Inside the end cover of an air actuator, a lid must part two crossing air channels from the two cylinders in front of them. Coordinates are from the centre line (x, to the right seen from outside the end cover) and the mounting face (y).

Cylinders: 21 mm at (±16.5, 18). The lid rests on 6.4 mm posts at those centres and is held there by M2.5 countersunk screws, heads 5.6 mm across, which mustn't stand proud because pistons come close. Air passes through the lid by 3 mm openings at (±24.5, 32), (17, 25.5) and (-17, 10.5). The first two meet the galleries, 3 mm bores that run through the body from the ports.

Rubber seals lie on both faces and need support 2.5 mm beyond the cylinders and galleries; the recess wall is 0.2 mm further out. Between the cylinders the recess spans y 5.8 to 30.2. Thickness may be up to 3 mm. At 10 bar, one channel lifts the lid with up to about 300 N, its long run 7.5 mm off the screw line. Air may be wet. Quantity: 5,000 a year.

A flat part with six holes, 5,000 times a year, is a stamping: pierced and blanked, then countersunk. Stainless 304 needs no coating against wet air.

The thickness is 2.5 mm. The countersink, 5.9 mm across over a 3 mm hole, goes 1.45 mm deep and leaves about 1 mm of straight hole beneath, while the screw head stays below the face. The 3 mm air holes are still wider than the sheet is thick, which the piercing punches need.

The outline follows both cylinders and galleries at 2.5 mm, with a 24 mm high bridge between, so the seals are backed everywhere. Screws at 0.6 N m clamp with about 1.2 kN each, well above the 300 N lift. Off the screw line, that lift also tries to rock the lid over the far edges of the posts: at most 300 N × (7.5 + 3.2) mm = 3.2 N m, against 2.4 kN × 3.2 mm = 7.7 N m from the two screws. Tumbling takes off burrs that would cut the rubber.

The model, in build123d:

```python
"""Passage plate; the face toward the cylinders lies at z = 0."""

from math import acos, degrees
from build123d import *

M2_5_CLEAR = 3
BORE_D, BORE_Y, BORE_Z = 21, 16.5, 18
PORT_Y = 24.5
PORT_Z = 32
GALLERY_D = 3  # runs through the body in line with each port
BORES = [(side * BORE_Y, BORE_Z) for side in (-1, 1)]
PORTS = [(side * PORT_Y, PORT_Z) for side in (-1, 1)]
GASKET_LAND = 2.5
BRIDGE_H = 24  # of plate and gaskets between the bores
PLATE_T = 2.5
PLATE_SINK_D = 5.9
CROSSINGS = [[PORTS[0], (-19.5, 25.5), (17, 25.5)], [PORTS[1], (24, 15), (19.5, 10.5), (-17, 10.5)]]  # from each gallery to the other side's far chamber
CROSSING_ENDS = [path[end] for path in CROSSINGS for end in (0, -1)]
UNDERSIDE = Plane((0, 0, 0), x_dir=(1, 0, 0), z_dir=(0, 0, -1))


def teardrop(margin, side=1):
    """The outline that runs round one bore and its gallery, margin away from both."""
    big, small = Vector(side * BORE_Y, BORE_Z), Vector(side * PORT_Y, PORT_Z)
    big_r, small_r = BORE_D / 2 + margin, GALLERY_D / 2 + margin
    way = (small - big).normalized()
    spread = degrees(acos((big_r - small_r) / (small - big).length))
    left, right = way.rotate(Axis.Z, spread), way.rotate(Axis.Z, -spread)
    with BuildSketch() as outline:
        with BuildLine():
            ThreePointArc(big + left * big_r, big - way * big_r, big + right * big_r)
            Line(big + right * big_r, small + right * small_r)
            ThreePointArc(small + right * small_r, small + way * small_r, small + left * small_r)
            Line(small + left * small_r, big + left * big_r)
        make_face()
    return outline.sketch


def plate_outline(play=0):
    """Both teardrops and the bridge between them."""
    drops = [teardrop(GASKET_LAND + play, side) for side in (-1, 1)]
    with BuildSketch() as outline:
        add(drops)
        with Locations((0, BORE_Z)):
            Rectangle(2 * BORE_Y, BRIDGE_H + 2 * play)
        fillet([v for v in outline.vertices() if abs(abs(v.Y - BORE_Z) - BRIDGE_H / 2 - play) < 0.001], GASKET_LAND - play)
    return outline.sketch


with BuildPart() as plate:
    extrude(plate_outline(), PLATE_T)
    with Locations(*CROSSING_ENDS):
        Hole(GALLERY_D / 2)
    with Locations([Pos(x, y) * UNDERSIDE.location for x, y in BORES]):
        CounterSinkHole(M2_5_CLEAR / 2, PLATE_SINK_D / 2, counter_sink_angle=90)

result = plate.part
```
